- Joins the output flange of a small motor to its two bearings, and centres the customer's wheel or arm.
- Datum: the flange's output face. Distances run inward.
- Wheel: 7 mm centring hole, free for at least 1.5 mm outside the datum.
- Flange: aluminium, 5.2 mm reamed bore, 5.5 mm long. The wheel screws to the flange, so drive torque does not pass here.
- Bearings, 5 mm bore: from 5.5 to 9.5 mm and from 14 to 18 mm, glued on.
- Spacer, 5.1 mm bore: fills the 4.5 mm between the inner rings and passes the collar's pull from one to the other, so that it loads no ball.
- A collar rests on the rear bearing at 18 mm. Its M3 stud reaches 5 mm back toward the flange and pulls with 500 N.
- The wheel's 3.6 N weight acts up to 15 mm outside the datum; 30 N may act along the axis.
- The outer end stays exposed to hands and indoor air.
- 3,000 a year.

Clamping governs the shaft, since drive torque bypasses it. It is 420 stainless, because the visible end has no coating. It is turned, tapped and hardened, then seat and journal are ground.

The head is 7 mm across and 1 mm high: it centres the wheel and takes the collar's pull against the flange. The seat behind it is 5.22 mm, a 0.02 mm press in the bore. It ends 0.2 mm before the front bearing, so the ring seats on the flange and not on the step.

The journal is 4.98 mm, leaving a glue film in the bearings. It stops 0.5 mm short of the rear bearing's face, so the collar tightens on the ring and never on the shaft end.

The M3 thread is 5.8 mm deep, 1.3 mm more than the stud enters. Round it the section is 12.4 mm², so 500 N gives 40 MPa. Bending from the wheel adds less than 10 MPa.

CAD program (CadQuery, mm):

```python
"""Shaft. z = 0 is the face of the head."""

import math
import cadquery as cq

HEAD_D, HEAD_H = 7, 1  # the shaft's head centres the load
LEAD_IN = 0.3
M3 = 3
M3_PITCH = 0.5
MOUTH = 0.15  # chamfer at a hole's mouth
DRILL_POINT = 140
BEARING_BORE = 5
BEARING_W = 4
BEARING_SPAN = 8.5  # centre to centre
JOURNAL_D = BEARING_BORE - 0.02  # bonded in the inner rings
CAP_BORE, SHAFT_PRESS, HEAD_CHAMFER = 5.2, 0.02, 0.1  # ground seat in a reamed hole; it carries no drive torque
SEAT_SHORT, SHAFT_SHORT = 0.2, 0.5  # room before the front bearing, and for the collar to seat on the rear one
SHAFT_THREAD, SHAFT_DRILL = 5.8, 6.8
HUB_T = 5
BOSS_H = 0.5  # cap and collar each bear on an inner ring only
Z_CAP = HEAD_H
Z_FRONT_BEARING = Z_CAP + HUB_T + BOSS_H
Z_REAR_BEARING = Z_FRONT_BEARING + BEARING_SPAN
Z_COLLAR = Z_REAR_BEARING + BEARING_W
SHAFT_L = Z_COLLAR - SHAFT_SHORT
SHAFT_SEAT_END = Z_FRONT_BEARING - SEAT_SHORT


def half_section(points):
    """A turned outline, given as (radius, z)."""
    return cq.Workplane("XZ").polyline(points).close()


def tapped_hole(d, pitch, thread, drilled, angle=DRILL_POINT):
    """A blind tapped hole under z = 0: chamfered mouth, thread, and the tap drill with its point."""
    core = (d - pitch) / 2
    point = core / math.tan(math.radians(angle / 2))
    return half_section([
        (0, 0), (d / 2 + MOUTH, 0), (d / 2, -MOUTH), (d / 2, -thread), (core, -thread),
        (core, -drilled), (0, -drilled - point)]).revolve(360, (0, 0, 0), (0, 1, 0))


head, seat, journal, c = HEAD_D / 2, (CAP_BORE + SHAFT_PRESS) / 2, JOURNAL_D / 2, HEAD_CHAMFER
shaft = (
    half_section([
        (0, 0), (head - c, 0), (head, c), (head, HEAD_H), (seat, HEAD_H), (seat, SHAFT_SEAT_END - LEAD_IN),
        (journal, SHAFT_SEAT_END), (journal, SHAFT_L - LEAD_IN), (journal - LEAD_IN, SHAFT_L), (0, SHAFT_L)])
    .revolve(360, (0, 0, 0), (0, 1, 0))
    .cut(tapped_hole(M3, M3_PITCH, SHAFT_THREAD, SHAFT_DRILL).translate((0, 0, SHAFT_L)))
)

result = shaft
```
